A 40 litre spray tank empties through a spout at its lowest point, and you're closing it. The operator takes this cap off every evening, in wet gloves, to drain the tank and clean the strainer.

Measure from the spout's rim, along its axis. The spout is 42 mm outside and about 36 mm inside. It has two turns of right-hand thread, 4 mm pitch and 44.6 mm over the crests, which end about 12 mm from the rim. A rubber ring, 25 x 45.7 x 3 mm, goes between rim and cap. It should be squeezed to 2.5 mm and stay in the cap when that is off. The strainer, a tube of 27.6 x 31 mm, ends flush with the rim and presses on the ring too.

The pumps' mounting plates stand left and right of the spout, 64 mm apart. The right one reaches to within 1 mm of the rim's level.

There's about 0.55 m of liquid above it. Pesticide, mud, the odd drop on concrete. 30,000 a year.

The liquid pushes with only 5.4 kPa × 1,385 mm² = 7.5 N. The ring pushes far harder: squeezed by a sixth, at a modulus of about 6 MPa, it presses with about 1 MPa on the rim's 368 mm² and the strainer's 157 mm², some 520 N. That bends the top with about 15 N mm per mm at its edge, or 6 × 15 / 2.5² = 14 MPa. PP yields at about 30 MPa, so the cap holds, and grip and chemicals still matter more than strength. PP resists the pesticide and survives being dropped.

- The cap is 14 mm deep inside. With the ring squeezed, that leaves 11.5 mm over the spout, which covers nearly all of both turns.
- It is injection moulded with a plain bore, and the thread is chased afterwards. The mould opens straight, without a core that has to unscrew. The groove has 0.25 mm of play, so grit doesn't jam it.
- The first 6 mm are relieved to 45.3 mm. The 45.7 mm ring springs in there and stays.
- The middle of the groove ends in the relief, 2.9 mm short of the sealing face. Half a turn more, and the groove would cut up to 0.9 mm into that face, over a fifth of a turn and outside 41.4 mm, so that the ring would seal only on the sound face inside that. Half a turn less, and the spout's thread, which starts 4.9 mm from the face, would jam before the ring is squeezed.
- The top is 2.5 mm thick, and the skirt about 2 mm outside the relief.
- Eight ribs and a 57 mm flange give wet gloves something to turn. The flange clears the pumps' plates by 3.5 mm on each side, so fingers grip it only from front and back.
- As drawn, that grip is too weak. Against the ring's 520 N, at a friction of 0.2, the cap takes 520 × 0.2 × (18 mm at the ring + 25 mm at the thread) = 4.5 N m. Fingers that push with 40 N on either side give 40 × 56 = 2.2 N m. Before the cap is made, two opposite ribs must run on across the top as a bar, 20 mm high, which a whole hand can grip below the plates. The ring must be softer too: at a modulus of 2.5 MPa it presses with some 220 N, and the cap turns with 1.9 N m.

The model, in CadQuery:

```python
"""Drain cap, drawn upside down: in use its skirt points up. The spout's rim lies at z = -2.5."""

from math import radians, tan
import cadquery as cq

WALL = 2.5
SUMP_D = 42
DRAIN_THREAD = (SUMP_D, 4, 1.3)
DRAIN_CAP = (DRAIN_THREAD, 57, 14, 8)
THREAD_TURNS, THREAD_FLANK, THREAD_PLAY, CAP_RELIEF = 2, 30, 0.25, 6
GASKET_FITTED = 2.5


def thread_section(size, play=0):
    """A cap thread's crest radius and crest width, and the level of its first turn under the neck's rim."""
    d, pitch, depth = size
    flank = tan(radians(THREAD_FLANK))
    return d / 2 + depth + play, pitch / 2 - depth * flank + play * flank, -0.6 * pitch


def thread_turns(size, turns, play=0):
    """Right-handed turns below a neck's rim; with play they are the groove in its cap."""
    (d, pitch, depth), (crest, land, level) = size, thread_section(size, play)
    root = d / 2 - 0.3
    foot = land + 2 * (crest - root) * tan(radians(THREAD_FLANK))
    turn = (
        cq.Workplane("XZ")
        .polyline([(root, -foot / 2), (crest, -land / 2), (crest, land / 2), (root, foot / 2)])
        .close()
        .sweep(cq.Wire.makeHelix(pitch, pitch, d / 2), isFrenet=True)
    )
    return [turn.translate((0, 0, level - pitch * (k + 1))) for k in turns]


def screw_cap(size, d, deep, grips):
    """Its sealing face is z = 0 and its skirt hangs down.
    The gasket springs into the thread's relief, where the groove ends."""
    bore, crest = size[0] / 2 + THREAD_PLAY, thread_section(size, THREAD_PLAY)[0] + 0.1
    skirt = size[0] / 2 + size[2] + 2.4
    cap = (
        cq.Workplane("XZ")
        .polyline([
            (0, 0), (crest, 0), (crest, -CAP_RELIEF), (bore, -CAP_RELIEF), (bore, -deep), (d / 2, -deep),
            (d / 2 - 0.1, WALL - deep), (skirt + 0.5, WALL - deep), (skirt, WALL), (0, WALL),
        ])
        .close()
        .revolve(360, (0, 0, 0), (0, 1, 0))
        .faces(">Z").edges().fillet(1)
    )

    x0, x1 = skirt - 1, d / 2 - 0.5
    grip = (
        cq.Workplane("XY", origin=((x0 + x1) / 2, 0, WALL - deep))
        .placeSketch(cq.Sketch().rect(x1 - x0, 3.2).vertices().fillet(1))
        .extrude(1 - (WALL - deep), taper=1.5)
    )
    for k in range(grips):
        cap = cap.union(grip.rotate((0, 0, 0), (0, 0, 1), 360 / grips * k))

    for turn in thread_turns(size, range(-1, THREAD_TURNS + 2), THREAD_PLAY):
        # half a turn back, clear of the sealing face
        cap = cap.cut(turn.rotate((0, 0, 0), (0, 0, 1), 180).translate((0, 0, -GASKET_FITTED - size[1] / 2)))
    return cap


result = screw_cap(*DRAIN_CAP)
```
